- Separates a warm machine bay from the foam of a refrigerated cabinet, at its side and above it.
- Datum: x from the cabinet's left end, y from its front, z from the floor. All in mm.
- Bay: from x 1,177 to the right end panel (inner face 1,522.8, starting at z 800); from z 182 to 811.
- Front frame's rear face at y 58; back sheet's inner face at y 798. Both have 25 mm flanges along the right end.
- Through the side (y, z): 8 mm pipes at (683, 589) and (648, 569); 20 mm sleeve at (560, 760); 16 mm drain at (628, 487).
- Through the top (x, y): 8 mm tubes at (1,440, 415), (1,440, 725) and (1,413, 451); 16 mm drain at (1,243, 458); 22 mm cable bushing at (1,270, 200).
- A water pan on the bay's floor is held by two 4.2 mm tapping screws at y 310 and 390, z 245.
- Dry and warm; out of sight. Low cost matters.
- 1,500 a year.

Wall and roof are one folded sheet, so the corner where foam would leak into the bay has no seam. Nobody sees or washes this piece, so 1.2 mm galvanised steel does the work of stainless for less.

The foot turns 25 mm toward the cabinet, under the foam, which leaves the bay's floor free for machinery. At the right the roof turns up 25 mm to give a welding face against the end panel. That flange runs only from y 83 to 773, because the front frame and the back have flanges of their own in those corners.

Pipe holes are 12 mm for 8 mm tube, so the tubes need not line up exactly and do not rub on a cut edge. The sleeve and the side drain fit closely, with 0.4 and 0.6 mm to spare. The pan's screws cut their own thread in 3.2 mm holes.

The roof is not tight against the foam by itself. A 2 mm ring stays open round each of its three tubes and its drain, and a slit 1.2 mm wide and 25 mm long at each right-hand corner, where the flange stops short. The cable bushing is open too, round its thin wires. So aluminium foil tape shuts them all before foaming. It is stuck on from the bay, once the cabinet's top and right end panel are in place, and only has to hold until the foam has set. The tube at x 1,413 ends 6 mm under the roof: tape round it, and leave its mouth free for a thermostat's bulb.

The side is not tight either: its two 12 mm pipe holes are still empty at foaming, as their pipes go in afterwards. Push a waxed rod, just under 12 mm thick, through each hole and on through the one in line with it in the cabinet's liner, and draw it out once the foam has set. That also keeps the pipes' way through the foam free.

The model, in FreeCAD:

```python
"""Partition."""

from math import cos, radians, sin, tan

import FreeCAD as App
import Part
from FreeCAD import Vector

WIDTH = 1524
DEPTH = 800
RAIL_Y = 343
TILT = 6
T, THIN, LAP = 1.2, 0.8, 25  # 18 and 22 gauge sheet, and the flanges that are spot welded
BASE, FACE, REAR = 181, 57, DEPTH - T  # underside, front and back of the shell
FLOOR, BAY = BASE + T, 1177
HEAD = 811
LINER_BACK = 748
LIDS = ((88, 840), (872, 1436))
PAN_V, PAN_PITCH = 225, 177
TANK_R = 1408
TANK_W = 302
TANK_H = 160
FIRST_PASS = 28  # how far under the cabinet's sloping top the two tubes at x 1,440 turn down
TUBES = 6
TUBE_PITCH = 40
FIRST_TUBE = 22
ROW_PITCH = TUBE_PITCH * cos(radians(30))
EVAPORATOR_Y = 700
PIPE_D = 8
DRAIN_D = 16
VALVE_X = 1440
TRAY = (785, LINER_BACK - 160, 510)
BASIN_Y, BASIN_L, BASIN_BACK = 270, 160, 75
DRAIN_X = sum(LIDS[1]) / 2 + PAN_PITCH / 2
DRAIN_V = 95
OUTLET = (275, 40)
ELBOW_H = 18
FALL = 3
WELL_V = 92
SLEEVE_AT = (560, 760)
SLEEVE_D = 20
BUSHING_D = 22
PILOT = 3.2


def rail_y(v, w):
    """Distance from the cabinet's front of a point given from the front edge of its sloping top: v up the slope, w square to it."""
    return RAIL_Y + v * cos(radians(TILT)) - w * sin(radians(TILT))


def folded(y, length, outline):
    """Sheet run forward from y; the outline gives x and z, and for the end of a bend also the x and z of its centre."""
    edges = []
    start = Vector(outline[-1][0], y, outline[-1][1])
    for x, z, *centre in outline:
        end = Vector(x, y, z)
        if centre:
            c = Vector(centre[0], y, centre[1])
            radius = (start - c).Length
            middle = c + ((start - c) + (end - c)).normalize() * radius
            edges.append(Part.Arc(start, middle, end).toShape())
        else:
            edges.append(Part.LineSegment(start, end).toShape())
        start = end
    return Part.Face(Part.Wire(edges)).extrude(Vector(0, -length, 0))


COLD_IN = (EVAPORATOR_Y - 1.5 * ROW_PITCH, HEAD - FIRST_TUBE - (TUBES - 0.5) * TUBE_PITCH)
COLD_OUT = (EVAPORATOR_Y - 0.5 * ROW_PITCH, HEAD - FIRST_TUBE - (TUBES - 1) * TUBE_PITCH)
PASS_V = TANK_W / 2 + THIN + PIPE_D / 2
ELBOW = (TRAY[0] + OUTLET[0], TRAY[1] + OUTLET[1], TRAY[2] + T - ELBOW_H)
DRAIN_Z = ELBOW[2] - (BAY - ELBOW[0]) * tan(radians(FALL))

# y, z and diameter
WALL_HOLES = [
    (*COLD_IN, 12),
    (*COLD_OUT, 12),
    (*SLEEVE_AT, SLEEVE_D + 0.4),
    (ELBOW[1], DRAIN_Z, DRAIN_D + 0.6),
] + [(BASIN_Y + x, FLOOR + BASIN_BACK - 12, PILOT) for x in (40, BASIN_L - 40)]

# x, y and diameter; what stays open round tubes, drain and wires is taped shut before foaming
ROOF_HOLES = [
    (VALVE_X, rail_y(PAN_V - PASS_V, -FIRST_PASS), PIPE_D + 4),
    (VALVE_X, rail_y(PAN_V + PASS_V, -FIRST_PASS), PIPE_D + 4),
    (TANK_R + THIN + PIPE_D / 2, rail_y(WELL_V, -TANK_H), PIPE_D + 4),
    (DRAIN_X, rail_y(DRAIN_V, -TANK_H - 40), DRAIN_D + 4),
    (1270, 200, BUSHING_D),
]

# foot, wall and roof, folded from one sheet
foot_bend = (BAY - 2 * T, FLOOR + 2 * T)
roof_bend = (BAY + T, HEAD - T)
wall = folded(
    REAR - T,
    REAR - FACE - 2 * T,
    [
        (BAY - LAP, FLOOR),
        (BAY - 2 * T, FLOOR),
        (BAY, FLOOR + 2 * T, *foot_bend),
        (BAY, HEAD - T),
        (BAY + T, HEAD, *roof_bend),
        (WIDTH - 3 * T, HEAD),
        (WIDTH - 3 * T, HEAD + T),
        (BAY + T, HEAD + T),
        (BAY - T, HEAD - T, *roof_bend),
        (BAY - T, FLOOR + 2 * T),
        (BAY - 2 * T, FLOOR + T, *foot_bend),
        (BAY - LAP, FLOOR + T),
    ],
)

# flange turned up at the side of the shell, short of the front and back
flange_bend = (WIDTH - 3 * T, HEAD + 2 * T)
flange = folded(
    REAR - LAP - 1,
    REAR - FACE - 2 * (LAP + 1),
    [
        (WIDTH - LAP, HEAD),
        (WIDTH - 3 * T, HEAD),
        (WIDTH - T, HEAD + 2 * T, *flange_bend),
        (WIDTH - T, HEAD + LAP),
        (WIDTH - 2 * T, HEAD + LAP),
        (WIDTH - 2 * T, HEAD + 2 * T),
        (WIDTH - 3 * T, HEAD + T, *flange_bend),
        (WIDTH - LAP, HEAD + T),
    ],
)

result = wall.fuse(flange).removeSplitter()

for y, z, d in WALL_HOLES:
    result = result.cut(Part.makeCylinder(d / 2, 6, Vector(BAY - 3, y, z), Vector(1, 0, 0)))

for x, y, d in ROOF_HOLES:
    result = result.cut(Part.makeCylinder(d / 2, 6, Vector(x, y, HEAD - 3)))

Part.show(result)
```
